The end doors of our generator container are locked by upright bars, 34 mm in diameter and some 2.7 m long. Halfway up, each bar needs a bracket that keeps it from bowing away from the door.

The bar's axis is 33 mm in front of the door's face, and the bar turns through about 100 degrees by hand. Between bar and door sits a loose nylon saddle, 34 mm wide and 46 mm high, which the bracket must keep from moving sideways. Behind the door's face is a steel stile 140 mm wide, centred on the bar; with the skin it offers 8 mm of steel.

The container's end plane is 55 mm in front of the door's face, and nothing may pass it. Someone may pull on the bar with 500 N, straight away from the door. Rain and road salt reach everything here. 480 a year.

The bracket is a strap of 4 mm S235 folded over the bar, with a foot on each side. Laser and brake suit 480 a year. It is zinc-plated, because the turning bar would rub paint off.

Inside it is 35 mm wide, which leaves the bar and the saddle 0.5 mm on each side. It is 46 mm high, like the saddle. The bends at the crown have an inside radius of 12 mm, less than the bar's 17, so they don't touch it.

The strap is open above and below, so by itself it would leave only friction to keep the saddle from sliding down the bar and out. A zinc-plated countersunk screw M6 x 20 therefore holds the saddle to the door, and goes in before the bar. The saddle's designer is asked for a 6.6 mm hole through its middle, countersunk so that the head lies 5 mm below the bar. The door's designer is asked for an M6 thread through skin and stile, on the bar's line at half the bracket's height. Under the top of the head are 33 - 17 - 5 = 11 mm of nylon, so the screw reaches 9 mm into the door and uses all 8 mm of steel. It lies wholly behind the bar, and the strap needs no hole for it.

Thickness is bounded from both sides. The outside stands 33 + 17.5 + 4 = 54.5 mm off the door, and 5 mm sheet would pass the end plane. With 500 N at the crown and the feet taken as hinged, the moment is 250 x 42 = 10,500 N mm. That gives 86 MPa in 4 mm; 2 mm would see over 340 and yield.

One 9 mm hole in each foot, 42 mm from the axis, takes an M8 screw into the stile.

The model, in OpenSCAD:

```openscad
// Slim bracket. The origin is on the bar's axis, at half the bracket's height; y runs toward the door and z up.

$fn = 96;

DOOR_FACE = 55;
BAR_Y = 22;
BAR_D = 34;
BAR_STAND = DOOR_FACE - BAR_Y;
SLIM_BRACKET = 46;
BRACKET_BOLT_X = 84;
CLEAR_8 = 9;
BEND = 1.25;  // inside radius of a fold, in sheet thicknesses

high = SLIM_BRACKET;
r = BAR_D / 2 + 0.5;
t = 4;
half_width = 58;
foot_bend = BEND * t;  // inside radius between foot and side
bar_bend = 12;         // inside radius around the bar
eps = 0.01;

// Points of a quarter turn.
function arc(centre, radius, from, to) =
    [for (k = [0 : $fn / 4])
        let (a = from + (to - from) * k / ($fn / 4))
        centre + radius * [cos(a), sin(a)]];

// The section of the folded sheet, to the right of the middle.
module half_strap() {
    foot_centre = [r + t + foot_bend, BAR_STAND - t - foot_bend];
    bar_centre = [r - bar_bend, bar_bend - r];
    polygon(concat(
        [[half_width, BAR_STAND]],
        arc(foot_centre, foot_bend + t, 90, 180),
        arc(bar_centre, bar_bend, 0, -90),
        [[0, -r], [0, -r - t]],
        arc(bar_centre, bar_bend + t, -90, 0),
        arc(foot_centre, foot_bend, 180, 90),
        [[half_width, BAR_STAND - t]]
    ));
}

module strap() {
    half_strap();
    mirror([1, 0]) half_strap();
}

difference() {
    linear_extrude(height = high, center = true) strap();

    // bolt holes
    for (x = [-BRACKET_BOLT_X / 2, BRACKET_BOLT_X / 2])
        translate([x, 0, 0])
            rotate([-90, 0, 0])
                cylinder(h = BAR_STAND + eps, d = CLEAR_8);
}
```
